- Holds the wrist-bend reducer of a 20 kg robot in one cheek of its forked forearm.
- Datum: the forearm's middle plane; distances run outward along the bend axis.
- Cheek: cast aluminium from 77 to 85 mm, with a 116 mm bore. Its outer face is the floor of a recess 7 mm deep, whose wall stands 70 mm from the axis in front, above and below.
- Reducer: its flange, 115 mm across, seats at 52 mm and faces inward. Its 90 mm body reaches out from there to 79.5 mm. Twelve M4 screws on a 102 mm circle come from the inside.
- The wrist turns round all this with a 122 mm pocket, open from 75 mm inward.
- A belt runs outside the cheek, its inner edge at 92.5 mm. Its two spans leave rearward, 27 mm above and below the axis.
- Reducer and carrier go in together from outside.
- Peak torque 178 N m, reversing. Dry on the belt's side; the wrist's pocket is open to dust and splashes (IP54), so the joints with cheek and reducer get flange sealant. 300 a year.

The reducer has to sit 33 mm inside the cheek's outer face, so the part is a flanged sleeve, turned from 6061 tube. The spigot is 115.9 mm across: it centres in the cheek's bore, and the 115 mm reducer flange passes through the same hole. Inside the wrist's pocket it keeps 3 mm of air. The bore is 90.04 mm for the reducer's body, which leaves a wall of 12.9 mm, wide enough for twelve M4 threads, 9 mm deep, in the end face.

The flange is 138 mm across and 4 mm thick, so it ends at 89 mm and clears the belt by 3.5 mm. Screw heads on it would reach 93 mm and touch. Ten M4 at 36° steps on a 128 mm circle put one head between the spans and the next ones well outside them. At about 3.9 kN each they hold 10 × 3,900 × 0.064 × 0.15 = 370 N m by friction, twice the peak.

The part in build123d (millimetres):

```python
"""Bend carrier. z = 0 is the flange's outer face, 89 mm from the forearm's middle plane; z runs inward, and x forward along the forearm."""

import math
from collections import namedtuple
from build123d import *

SLIP = 0.04
WIDE_SLIP = 0.1
PITCH = {3: 0.5, 4: 0.7, 5: 0.8, 6: 1, 8: 1.25, 10: 1.5, 12: 1.75, 20: 2.5}
CLEAR = {3: 3.4, 4: 4.5, 5: 5.5, 6: 6.6, 8: 9, 10: 11, 12: 13.5}
HEAD = {3: (5.5, 2.5), 4: (7, 3), 5: (8.5, 4), 6: (10, 5), 8: (13, 6), 10: (16, 8), 12: (18, 10)}  # ISO 4762: head, key
Bolts = namedtuple("Bolts", "count pcd m start", defaults=[0])
Wave = namedtuple("Wave", "flange thick bolts body depth rise length bore shaft face output end input ratio")
WRIST_UNIT = Wave(115, 9, Bolts(12, 102, 4), 90, 27.5, 21, 55.5, 29, 35, 76, Bolts(12, 57, 4), 42, Bolts(6, 35.5, 3), 50)
BEND_UNIT = WRIST_UNIT._replace(output=WRIST_UNIT.output._replace(start=15), ratio=80)  # axis 5 has the unit of axis 6 with a higher ratio
CHEEK = 85
FORK_BORE = 116
BEND_SEAT, BEND_FLANGE, BEND_BOLTS = -52, (138, 4), Bolts(10, 128, 4)
SIDES = {"+X": (1, 0, 0), "-X": (-1, 0, 0), "+Y": (0, 1, 0), "-Y": (0, -1, 0), "+Z": (0, 0, 1), "-Z": (0, 0, -1)}
UP = (Align.CENTER, Align.CENTER, Align.MIN)
CUT = Mode.SUBTRACT
Recess = namedtuple("Recess", "name side floor at size corner height open island lead")
Holes = namedtuple("Holes", "name side level spots d depth tap head sink ream", defaults=[0, 0, 0, False])
Gallery = namedtuple("Gallery", "name start end d tap ream", defaults=[0, False])


def sign(side):
    return 1 if side[0] == "+" else -1


def point(side, level, uv=(0, 0)):
    return Vector({"X": (level, *uv), "Y": (uv[0], level, uv[1]), "Z": (*uv, level)}[side[-1]])


def across(axis, level, uv=(0, 0)):
    plane = {"X": Plane.YZ, "Y": Plane.XZ, "Z": Plane.XY}[axis[-1]]
    return Plane(point(axis, level, uv), plane.x_dir, plane.z_dir)


def seat(side, level, uv=(0, 0), turn=0):
    """The place of a part that stands on a face, with its z along the side."""
    return Plane(point(side, level, uv), across(side, 0).x_dir, SIDES[side]).location * Rot(0, 0, turn)


def polar(radius, angle, at=(0, 0)):
    return at[0] + radius * math.cos(math.radians(angle)), at[1] + radius * math.sin(math.radians(angle))


def circle_of(bolts, at=(0, 0)):
    return [polar(bolts.pcd / 2, bolts.start + 360 * k / bolts.count, at) for k in range(bolts.count)]


def oblong(size, corner=0, turn=0):
    """A circle of that diameter, or a rectangle with round corners."""
    with BuildSketch() as shape:
        if not isinstance(size, tuple):
            Circle(size / 2)
        elif 2 * corner >= min(size[:2]):
            SlotOverall(max(size[:2]), min(size[:2]), rotation=turn + 90 * (size[0] < size[1]))
        elif corner:
            RectangleRounded(size[0], size[1], corner, rotation=turn)
        else:
            Rectangle(size[0], size[1], rotation=turn)
    return shape.face()


def prism(axis, start, end, face, at=(0, 0), mode=Mode.ADD):
    return extrude(across(axis, start, at) * face, abs(end - start), point(axis, 1 if end > start else -1), mode=mode)


def turned(profile, axis="Z", at=(0, 0), mode=Mode.ADD):
    """A revolve of (radius, level) corners; a third number rounds the corner."""
    with BuildSketch() as half:
        Polygon(*[p[:2] for p in profile], align=None)
        for r, level, radius in [p for p in profile if len(p) > 2]:
            fillet(half.vertices().sort_by_distance((r, level))[0], radius)
    way, radial = point(axis, 1), across(axis, 0).x_dir
    return revolve(Plane(point(axis, 0, at), radial, radial.cross(way)) * half.face(), Axis(point(axis, 0, at), way), mode=mode)


def tapped(name, side, level, spots, m, depth, pitch=0):
    pitch = pitch or PITCH[m]
    return Holes(name, side, level, spots, round(m - pitch + 0.01, 1), depth + 2 * pitch, (m, depth, pitch))


def drilled(name, side, level, spots, m, depth, sink=0):
    """Clearance holes for screws of size m; sink is the depth of a counterbore."""
    return Holes(name, side, level, spots, CLEAR[m], depth, 0, math.ceil(HEAD[m][0] + 1) if sink else 0, sink)


def machine(cuts):
    """Cuts the faces, seats and holes of a list from the part that is being built."""
    for cut in cuts:
        if isinstance(cut, Gallery):
            way, end = cut.end - cut.start, Plane(cut.end, z_dir=cut.end - cut.start)
            extrude(end * oblong(cut.d), -way.length, mode=CUT)
            with Locations(end):  # the drill's point
                Cone(cut.d / 2, 0, 0.3 * cut.d, align=UP, mode=CUT)
            if cut.tap:
                extrude(Plane(cut.start - way.normalized(), z_dir=way) * oblong(cut.tap[0]), cut.tap[1] + 1, mode=CUT)
            continue
        out = sign(cut.side)
        if isinstance(cut, Recess):
            face, mouth = oblong(cut.size, cut.corner), cut.floor + out * cut.height
            prism(cut.side, cut.floor, mouth, face - oblong(cut.island) if cut.island else face, cut.at, CUT)
            if cut.lead:
                r = cut.size / 2
                turned([(r - 1, mouth), (r + cut.lead, mouth), (r - 1, mouth - out * (1 + cut.lead))], cut.side, cut.at, CUT)
            continue
        with Locations([seat(cut.side, cut.level, spot) for spot in cut.spots]):
            if cut.tap:
                CounterBoreHole(cut.d / 2, cut.tap[0] / 2, cut.tap[1], cut.depth)
            elif cut.head:
                CounterBoreHole(cut.d / 2, cut.head / 2, cut.sink, cut.depth)
            else:
                Cylinder(cut.d / 2, cut.depth, align=(Align.CENTER, Align.CENTER, Align.MAX), mode=CUT)


Round = namedtuple("Round", "profile cuts", defaults=[()])


def broken(profile, edge=0.5):
    """The half section, anticlockwise, with a lead-in chamfer on each outer corner that is not rounded."""
    out = []
    for before, here, after in zip(profile[-1:] + profile[:-1], profile, profile[1:] + profile[:1]):
        a, p, b = Vector(before[:2]), Vector(here[:2]), Vector(after[:2])
        if len(here) == 2 and here[0] > 0 and (p - a).cross(b - p).Z > 0.9 * (p - a).length * (b - p).length and min((p - a).length, (b - p).length) > 2.2 * edge:
            out += [tuple(p + (q - p).normalized() * edge)[:2] for q in (a, b)]
        else:
            out.append(here)
    return out


CARRIER_FACE, FORK_SPIGOT = CHEEK + BEND_FLANGE[1], (FORK_BORE - WIDE_SLIP) / 2  # the flange's outer face, from the forearm's middle plane, and the spigot's radius
BEND_CARRIER_SHAPE = Round(
    [((BEND_UNIT.body + SLIP) / 2, 0), (BEND_FLANGE[0] / 2, 0), (BEND_FLANGE[0] / 2, BEND_FLANGE[1]), (FORK_SPIGOT, BEND_FLANGE[1]), (FORK_SPIGOT, CARRIER_FACE + BEND_SEAT), ((BEND_UNIT.body + SLIP) / 2, CARRIER_FACE + BEND_SEAT)],
    [tapped("screws of reducer 5", "+Z", CARRIER_FACE + BEND_SEAT, circle_of(BEND_UNIT.bolts), 4, 9), drilled("flange holes", "-Z", 0, circle_of(BEND_BOLTS), 4, BEND_FLANGE[1] + 1)])
piece = BEND_CARRIER_SHAPE

with BuildPart() as part:
    turned(broken(piece.profile))
    machine(piece.cuts)

result = part.part
```
